Each of the two 220 V leads of a flat heater leaves through an earthed steel plate. A bush must insulate the lead there and stop a pull on it from reaching its weld on the foil, which is only 0.025 mm thick.

Datum is the top of the lower mica sheet, on the lead's axis. Above it lies a mica card 1.5 mm thick with a hole of 11.5 mm, with the foil's welding pad over it. Below it, 0.5 mm of mica and 3 mm of steel share a hole of 8.5 mm. The lead is 0.75 mm² nickel wire; it runs straight down from the weld and is fixed in the bush with ceramic cement.

The stack is clamped hard by springs, and the foil reaches 450 °C. Pulls are brief, from handling during assembly and repair, since the lead is tied down further along. 600 a year, two per heater.

At 450 °C and mains voltage the choice is a ceramic, and steatite can be turned to this simple shape before it is fired, so it needs no die. It is weak in tension, so the bush is kept out of the clamping load.

A flange of 11 mm sits in the card's hole and cannot pass the 8.5 mm hole below. A pull on the lead goes through the cement into the flange and on to the steel plate, not into the weld. The flange is 1.4 mm thick in a 1.5 mm card; the 0.1 mm left over keeps the clamping force off it.

The body is 8 mm in diameter, loose by 0.25 mm all round, so the steel can grow without gripping it. At 10 mm long it stands 6.5 mm out below the steel. Together with its 2 mm wall this puts 8.5 mm of surface between live wire and earthed plate on the underside. The 4 mm bore leaves room for cement round the wire.

CAD program (OpenSCAD, mm):

```openscad
// Terminal bush. Its flange is shut in above the backing plate, which so takes a pull on the lead.

$fn = 96;

// bushes in which the welded leads are cemented
terminal_d = 8;
terminal_bore = 4;
terminal_h = 10;
terminal_pad = 11;
terminal_flange = 1.4;

eps = 0.01;

module bush() {
    difference() {
        union() {
            cylinder(d = terminal_pad, h = terminal_flange);
            translate([0, 0, -terminal_h])
                cylinder(d = terminal_d, h = terminal_h + eps);
        }
        translate([0, 0, -terminal_h - eps])
            cylinder(d = terminal_bore, h = terminal_h + terminal_flange + 2 * eps);
    }
}

bush();
```
